This is the visible case of a small talking desk cube, 50,000 a year. Positions are from the centre of its open front; depth runs back from the rim.
- A chassis with a 42.3 x 41.3 mm front frame slides in. It is held from behind on four 3.4 mm bosses, bored for 1.7 mm screws, at (±13.3, -16.3) and (±16.5, 11.3), tips 37.1 deep.
- Keys of 5.4 x 4.8 mm rise through the top at 0 and ±9.4, 12.3 deep. Their carrier bar, under the top, has rear notches 1.15 wide at ±4.7, ending 35.3 deep.
- A circuit board's lower edge, 18.7 below centre and 11 deep, needs support against 30 N.
- Speaker outlet: 24 x 14 mm, 2 below centre, facing back.
- USB-C socket: 15.9 below centre, mouth 39.4 deep, plug grips to 12.35 x 6.5 mm.
- 100 N arrives through the bosses; 0.9 W of heat must leave.
- Four 6 mm stick-on feet.
- No screws or joints on top or sides; at most two side cores.

With no joint allowed on top or sides, the case is one cup, injection moulded in ABS and drawn off towards the front. Walls are 1.7 mm with 0.5 degrees of draft. The outside is 46 x 45 x 40 mm, which leaves 0.15 mm round the chassis frame.

Grille, upper vents, USB opening and screw wells lie along the pull. The key openings need one side core; the floor vents and foot recesses share the second.

Each well has a collar that leads a boss onto a 1.3 mm floor, and a counterbore 1.6 mm deep that hides the screw head. The USB relief, 12.9 x 7 mm and 0.7 deep, lets the plug's grip enter the wall, so the plug seats fully.

Two floor ribs end 0.15 mm below the circuit board. They stay clear in normal use and catch it under a hard key press. Two short ribs under the top fit the key bar's notches.

The part in CadQuery (millimetres):

```python
"""Shell, drawn as seen from behind: x across, y up, and z the depth from the rim."""

import math
import cadquery as cq

DRAFT = 0.5  # on the long walls along the pull
SLOPE = math.tan(math.radians(DRAFT))
WALL = 1.7
RIB = 1
LEAD_IN, ROOT_R, EDGE_BREAK = 0.3, 0.5, 0.15
POCKET_PLAY = 0.15  # round the keys and the feet
CLOSE_PLAY = 0.1  # round the chassis bosses in their collars
FIT = 0.05  # between the upper ribs' tips and the ends of the key bar's notches
WIDTH, HEIGHT, DEPTH, CORNER_R = 46, 45, 40, 5
RIM_R, BACK_R = 0.5, 1.5
ROOM_W, ROOM_H, ROOM_R = WIDTH - 2 * WALL, HEIGHT - 2 * WALL, CORNER_R - WALL
BACK_WALL = DEPTH - WALL  # depth of its inner face
REST_W, REST_END = 1.4, 9.5  # two ribs under the main board take a hard press on a key
FOOT_D, FOOT_H, FOOT_SINK = 6, 1, 0.6
FOOT_U, FOOT_DEPTHS = 14.8, (4.8, 34.8)
SLOTS, SLOT_PITCH, SLOT_W = 8, 2.9, 1.3  # of the grille and the vents
GRILLE_H, BACK_VENT_V, BACK_VENT_H, FLOOR_VENT_DEPTH, FLOOR_VENT_L = 12, 13, 5, 17, 7
BEZEL_GAP = 0.15
POST_U = 17.8
CLEAR_D = 2
BOSS_D = 3.4
CASE_SCREWS = [(side * u, v) for u, v in ((13.3, -16.3), (16.5, 11.3)) for side in (-1, 1)]  # the lower pair flanks the USB socket
WELL_D, WELL_SINK, WELL_FLOOR, WELL_WALL, WELL_COLLAR = 3.6, 1.6, 1.3, 1, 1.6  # round their heads in the back wall
WELL_SEAT = DEPTH - WELL_SINK - WELL_FLOOR  # where the chassis stands on the shell
KEY_W = 5.4
KEY_L = 4.8
KEY_R = 0.8
KEY_PROUD = 1
KEY_PITCH, KEY_DEPTH = 9.4, 12.3
KEY_FLANGE_T = 1
KEY_LIFT = 0.3
KEY_FALL = KEY_DEPTH * SLOPE  # of the top wall, from the rim to the keys
KEY_V = ROOM_H / 2 - KEY_FALL - KEY_LIFT - KEY_FLANGE_T  # underside of the flange round each key, inside the top
KEY_H = KEY_FLANGE_T + KEY_LIFT + WALL + KEY_PROUD
KEY_US = (KEY_PITCH, 0, -KEY_PITCH)  # volume down, talk, volume up
ARM_REACH = 20
BAR_L, BAR_NOTCH = 5, 2  # the bar that carries the keys, ARM_REACH behind their centres
SWITCH_H = 1.65
BOARD_H = 37.4
BOARD_BACK = KEY_DEPTH - SWITCH_H / 2
SPEAKER_V = -2
USB_H = 3.26
USB_OPENING_W, USB_OPENING_H = 9.5, 3.9
USB_RELIEF_W, USB_RELIEF_H, USB_RELIEF_R, USB_RELIEF_SINK = 12.9, 7, 0.8, 0.7  # takes Type-C's largest overmould, 12.35 x 6.5
USB_BOARD_T = 1
USB_BOARD_V = -18.5
USB_V = USB_BOARD_V + USB_BOARD_T + USB_H / 2


def both(u, v):
    return [(-u, v), (u, v)]


def rounded(width, height, radius):
    return cq.Sketch().rect(width, height).vertices().fillet(radius)


def shell_room():
    """The drafted room inside the shell."""
    return (
        cq.Workplane("XY")
        .placeSketch(rounded(ROOM_W, ROOM_H, ROOM_R))
        .extrude(BACK_WALL, taper=DRAFT)
        .faces(">Z")
        .edges()
        .fillet(ROOT_R)
    )


def key_openings():
    """The three openings in the top wall, with their broken edges."""
    size = (KEY_W + 2 * POCKET_PLAY, KEY_L + 2 * POCKET_PLAY, KEY_R + POCKET_PLAY)
    top = HEIGHT / 2 - KEY_FALL
    flare = 2 * EDGE_BREAK
    inner = rounded(*size)
    outer = rounded(size[0] + 2 * flare, size[1] + 2 * flare, size[2] + flare)
    broken_edge = (
        cq.Workplane("XZ", origin=(0, top - EDGE_BREAK, KEY_DEPTH))
        .placeSketch(inner, outer.moved(cq.Location(cq.Vector(0, 0, -2 * EDGE_BREAK))))
        .loft()
    )
    opening = (
        cq.Workplane("XZ", origin=(0, KEY_V, KEY_DEPTH))
        .placeSketch(inner)
        .extrude(-KEY_H)
        .union(broken_edge)
    )
    openings = cq.Workplane("XY")
    for u in KEY_US:
        openings = openings.add(opening.translate((u, 0, 0)))
    return openings.combine()


def underside_cuts():
    """Vent slots under the main board's parts, and the feet's recesses."""
    below = -(HEIGHT / 2 + FOOT_H)
    vents = (
        cq.Workplane("XZ", origin=(0, below, FLOOR_VENT_DEPTH))
        .rarray(SLOT_PITCH, 1, SLOTS, 1)
        .slot2D(FLOOR_VENT_L, SLOT_W, 90)
        .extrude(-(FOOT_H + WALL + LEAD_IN))
    )
    recesses = (
        cq.Workplane("XZ", origin=(0, below, 0))
        .pushPoints([at for depth in FOOT_DEPTHS for at in both(FOOT_U, depth)])
        .circle(FOOT_D / 2 + POCKET_PLAY)
        .extrude(-(FOOT_H + FOOT_SINK))
    )
    return vents.union(recesses)


def screw_well():
    """Its counterbore and hole, and the collar's bore, which leads a boss of the chassis onto its seat."""
    bore, mouth = BOSS_D / 2 + CLOSE_PLAY, WELL_SEAT - WELL_COLLAR
    return (
        cq.Workplane("XZ")
        .polyline([(0, mouth), (bore + LEAD_IN, mouth), (bore, mouth + LEAD_IN), (bore, WELL_SEAT), (CLEAR_D / 2, WELL_SEAT), (CLEAR_D / 2, DEPTH - WELL_SINK),
                   (WELL_D / 2, DEPTH - WELL_SINK), (WELL_D / 2, DEPTH), (0, DEPTH)])
        .close()
        .revolve(360, (0, 0, 0), (0, 1, 0))
    )


inner_back = cq.Plane.named("back", (0, 0, BACK_WALL))  # faces the rim
floor_v = -ROOM_H / 2 - LEAD_IN

shell = (
    cq.Workplane("XY")
    .placeSketch(rounded(WIDTH, HEIGHT, CORNER_R))
    .extrude(DEPTH, taper=DRAFT)
    .faces(">Z")
    .edges()
    .fillet(BACK_R)
    .faces("<Z")
    .edges()
    .fillet(RIM_R)
    .cut(shell_room())
)
shell = shell.newObject(shell.faces("<Z").val().innerWires()[0].Edges()).fillet(EDGE_BREAK)

# Two short ribs under the top wall locate the key strip
key_ribs = (
    cq.Workplane(inner_back)
    .pushPoints(both(KEY_PITCH / 2, (KEY_V + ROOM_H / 2) / 2))
    .rect(RIB, ROOM_H / 2 - KEY_V)
    .extrude(BACK_WALL - (KEY_DEPTH + ARM_REACH + BAR_L - BAR_NOTCH + FIT), taper=DRAFT)
)
shell = shell.union(key_ribs)

# Rests for the main board's lower corners, each with a lead-in
rest_top = -BOARD_H / 2 - BEZEL_GAP + (BACK_WALL - BOARD_BACK) * SLOPE
rests = (
    cq.Workplane(inner_back)
    .pushPoints(both(POST_U, (floor_v + rest_top) / 2))
    .rect(REST_W, rest_top - floor_v)
    .extrude(BACK_WALL - REST_END, taper=DRAFT)
    .faces("<Z")
    .edges(">Y")
    .chamfer(2 * LEAD_IN)
)
shell = shell.union(rests)

# Wells for the four screws that draw the chassis onto the back wall
collars = (
    cq.Workplane(inner_back)
    .pushPoints(CASE_SCREWS)
    .circle(WELL_D / 2 + WELL_WALL)
    .extrude(BACK_WALL - (WELL_SEAT - WELL_COLLAR), taper=DRAFT)
)
shell = shell.union(collars)
for u, v in CASE_SCREWS:
    shell = shell.cut(screw_well().translate((u, v, 0)))

# Speaker grille, upper vents and USB opening in the back
for v, height in ((SPEAKER_V, GRILLE_H), (BACK_VENT_V, BACK_VENT_H)):
    shell = shell.cut(
        cq.Workplane("XY", origin=(0, v, BACK_WALL))
        .rarray(SLOT_PITCH, 1, SLOTS, 1)
        .slot2D(height, SLOT_W, 90)
        .extrude(WALL)
    )
usb_opening = (
    cq.Workplane("XY", origin=(0, USB_V, BACK_WALL))
    .slot2D(USB_OPENING_W, USB_OPENING_H)
    .extrude(WALL)
)
usb_relief = (
    cq.Workplane("XY", origin=(0, USB_V, DEPTH - USB_RELIEF_SINK))
    .box(USB_RELIEF_W, USB_RELIEF_H, USB_RELIEF_SINK, centered=(True, True, False))
    .edges("|Z")
    .fillet(USB_RELIEF_R)
)
shell = shell.cut(usb_opening).cut(usb_relief)

shell = shell.cut(key_openings()).cut(underside_cuts())

result = shell
```
